In a 120 V sander motor, each carbon brush slides in a folded brass guide, and this part fixes that guide in the plastic housing and insulates it. Measured outward from the shaft's axis, the guide is a box of 9.1 x 7.1 mm outside from 11.5 to 27.8 mm; beyond it continue a 2.8 x 0.5 mm terminal tab in line with one 9.1 mm side, the brush's pigtail near the middle, and two lugs of 3 x 0.5 mm in line with the 7.1 mm sides, which are folded flat at 29 mm to keep the guide from sliding toward the commutator. The 4.5 mm brush spring pushes outward on this part with 2 N. The housing has room for 14 x 11 mm across, from 15 to 30 mm out, the place is hot and sparks, and 200,000 are needed a year.

Heat, sparks and live brass call for a flame-retardant, stable insulator, so the holder is injection moulded in PBT-GF30 V0. It is a box of 12 x 10.6 mm at its mouth, 13 mm long from 16 to 29 mm out, and narrows slightly toward the back for draft.

The guide's seat is 0.04 mm tight over its last 3 mm and opens by 0.6 degrees from there to the mouth. That grips the brass at a defined place and still lets the core draw. The back wall is 1.2 mm thick; the spring rests on its inside, and the lugs fold on its outside at 29 mm. Two slots of about 1 x 3.2 mm let them through, and a 3 mm wide window, reaching past the middle, passes both tab and pigtail. All openings lie along the pull, so the mould needs no slides.

The part in CadQuery (millimetres):

```python
"""Brush holder."""

import cadquery as cq

DRAFT = 0.6  # degrees, on the outside, and on the seat from its grip to its mouth
BRUSH_W = 6
BRUSH_H = 8
BRUSH_PLAY = 0.1
HOLDER_X = (16, 29)
HOLDER_W = 10.6
HOLDER_H = 12
HOLDER_BACK = 1.2
GUIDE_X = (11.5, HOLDER_X[1] - HOLDER_BACK)
GUIDE_T = 0.5
GUIDE_R = 0.4
GUIDE_GRIP = 3
GUIDE_W, GUIDE_H = (size + BRUSH_PLAY + 2 * GUIDE_T for size in (BRUSH_W, BRUSH_H))
SPADE_W = 2.8
LUG_W = 3
LUG_SLOT = 1


def block(x0, x1, y0, y1, z0, z1):
    return cq.Workplane("XY", origin=(x0, y0, z0)).box(x1 - x0, y1 - y0, z1 - z0, centered=False)


def holder_outside():
    return (
        cq.Workplane("XY", origin=(0, 0, HOLDER_X[0]))
        .rect(HOLDER_H, HOLDER_W)
        .extrude(HOLDER_X[1] - HOLDER_X[0], taper=DRAFT)
    )


def brush_way():
    # The guide's seat, a little tight at its end, the window for its tab and the brush's pigtail, and slots for its lugs
    seat = cq.Sketch().rect(GUIDE_H - 0.04, GUIDE_W - 0.04).vertices().fillet(GUIDE_R)
    plane = cq.Workplane("XY", origin=(0, 0, GUIDE_X[1] - GUIDE_GRIP))
    grip = plane.placeSketch(seat).extrude(GUIDE_GRIP)
    mouth = (
        plane.workplane(invert=True)
        .placeSketch(seat)
        .extrude(GUIDE_X[1] - GUIDE_GRIP - HOLDER_X[0], taper=-DRAFT)
    )
    window = block(-SPADE_W / 2 - 0.1, SPADE_W / 2 + 0.1, 0.02 - GUIDE_W / 2, 1, GUIDE_X[1], HOLDER_X[1])
    lug = block(GUIDE_H / 2 - LUG_SLOT, GUIDE_H / 2 - 0.02, -LUG_W / 2 - 0.1, LUG_W / 2 + 0.1, GUIDE_X[1], HOLDER_X[1])
    return grip.union(mouth).union(window).union(lug).union(lug.rotate((0, 0, 0), (0, 0, 1), 180))


# Along z, from the motor's axis outward
result = holder_outside().cut(brush_way())
```
